Two of these hold a 5.8 kg battery down in a vehicle that may bounce or roll over. The pack is 270 mm long and 74 mm high. Soft foam pads, 30 mm wide and 3.5 mm thick when squeezed, separate it from everything: under it, over it and at both ends.

Take the tray floor at the pack's centre as datum. M5 studs come up through it at 154 mm to either side along the pack's length, with flanged nuts 11.8 mm across. The pads at the ends and on top are stuck to your part. A deck beam passes 95 mm above the tray floor.

Each one must hold 85 N upward, spread over the pack's top, as well as the squeeze of the foam. Inside a closed hull, sometimes damp. 240 a year.

I make it a rigid hoop, not a webbing strap, so that it sets the foam's squeeze by itself and also stops the pack endwise. It is 3 mm S235, 20 mm wide, laser cut, folded four times and zinc plated.

Inside, the hoop measures 277 × 81 mm: the pack plus 3.5 mm of foam at each face. Its top is 84 mm above the tray floor, 11 mm under the beam. The strap is narrower than the 30 mm pads, so its edges cannot reach the pack.

The 26 mm feet put the 6.6 mm holes over the studs and leave the nut's flange on flat metal, clear of the bend.

The 85 N load gives 85 × 277 / 8 = 2.9 N m, about 98 MPa. The foam's push adds to that, so a soft grade is needed.

CAD program (FreeCAD, mm):

```python
"""Battery strap. Bears on the pack only through foam, which is wider than itself."""

import FreeCAD as App
import Part
from FreeCAD import Vector

CLEAR = {3: 3.4, 4: 4.5, 5: 5.5, 6: 6.6, 8: 9}
BATTERY = (160, 270, 74)
BATTERY_PAD_GAP = 3.5
BATTERY_STUD_Y = 154
BATTERY_STRAP_W = 20
BATTERY_STRAP_T = 3
BATTERY_FOOT = 26


def folded(corners, t, width, r=None):
    """Bent sheet, centred on the YZ plane: one face runs through the corners, the metal lies to its left, inside radius r, or else t."""
    line, r = [Vector(0, *p) for p in corners], r or t
    ways = [(b - a).normalize() for a, b in zip(line, line[1:])]
    left = [Vector(1, 0, 0).cross(w) for w in ways]
    back = [p + (a + b) * (t / (1 + a.dot(b))) for p, a, b in zip(line, left[:1] + left, left + left[-1:])]
    section = Part.Face(Part.makePolygon(line + back[::-1] + line[:1]))
    sheet = section.translated(Vector(-width / 2, 0, 0)).extrude(Vector(width, 0, 0))

    outside, inside = [], []
    for p, q, a, b in zip(line[1:], back[1:], ways, ways[1:]):
        if a.cross(b).x < 0:
            p, q = q, p
        outside.append(p)
        inside.append(q)
    for points, radius in ((outside, r + t), (inside, r)):
        edges = [e for e in sheet.Edges if any((e.CenterOfMass - p).Length < 1e-4 for p in points)]
        sheet = sheet.makeFillet(radius, edges)
    return sheet


y, top = BATTERY[1] / 2 + BATTERY_PAD_GAP, BATTERY[2] + 2 * BATTERY_PAD_GAP
strap = folded([(-y - BATTERY_FOOT, 0), (-y, 0), (-y, top), (y, top), (y, 0), (y + BATTERY_FOOT, 0)], BATTERY_STRAP_T, BATTERY_STRAP_W)
for stud_y in (-BATTERY_STUD_Y, BATTERY_STUD_Y):
    strap = strap.cut(Part.makeCylinder(CLEAR[6] / 2, BATTERY_STRAP_T + 2, Vector(0, stud_y, -1)))

result = strap
Part.show(result)
```
